A floor robot's brush roller has an extruded ABS core. Its driven end needs a piece that closes the core and takes the torque. Measure from the core's end face, outward positive.

- Core: 18 mm across, with a square bore of 8 mm right through.
- Four open dovetail slots, from radius 5.6 mm outward, hold blades and bristle strips; these must not slide out at this end.
- Drive: an acetal socket, 6.5 mm square at its mouth and slightly tapered. Its mouth is at 2.6 mm, and a screw head inside it begins at 7.8 mm.
- The owner pulls the roller out of the socket and pushes it back in by hand.
- Torque: 0.05 N m running, 0.18 N m when the brush jams.
- Hair, grit and some damp.
- Yearly need: 50,000.

Two squares and a flange do the whole job. I mould them as one piece in PA6, which is tough and runs well against the acetal socket.

The inner square is 7.85 mm and 6 mm long. It leaves 0.075 mm a side in the core for glue, while the square shape carries the torque. The flange is 22 mm across and 2 mm thick, so it covers the slots and keeps blades and strips in.

The outer square is 6.1 mm with rounded corners, so it enters the socket easily. It ends at 7.2 mm, 0.6 mm short of the screw head. A jam twists it with about 180 / (0.208 × 6.1³) = 4 MPa.

Both squares are cored out from the inner end. This leaves walls of about 1.7 to 2 mm, near the flange's thickness, so the piece cools without sinks.

CAD program (CadQuery, mm):

```python
"""Drive plug."""

import cadquery as cq

THIN = 2.0
DRAFT = 1.0


def square(width, r):
    return cq.Sketch().rect(width, width).vertices().fillet(r)


CORE_BORE = 8

flange = cq.Workplane("XY").circle(22 / 2).extrude(THIN, taper=DRAFT)
core = cq.Workplane("XY").placeSketch(square(CORE_BORE - 0.15, 0.6)).extrude(-6)
drive = (
    cq.Workplane("XY", origin=(0, 0, THIN))
    .placeSketch(square(6.1, 0.8))
    .extrude(5.2, taper=DRAFT)
)
socket = (
    cq.Workplane("XY", origin=(0, 0, -6))
    .placeSketch(square(4.4, 0.6))
    .extrude(5.5, taper=DRAFT)
)
bore = (
    cq.Workplane("XY", origin=(0, 0, -1))
    .circle(2.2 / 2)
    .extrude(THIN + 3.5 + 1, taper=0.6)
)

result = flange.union(core).union(drive).cut(socket).cut(bore)
```
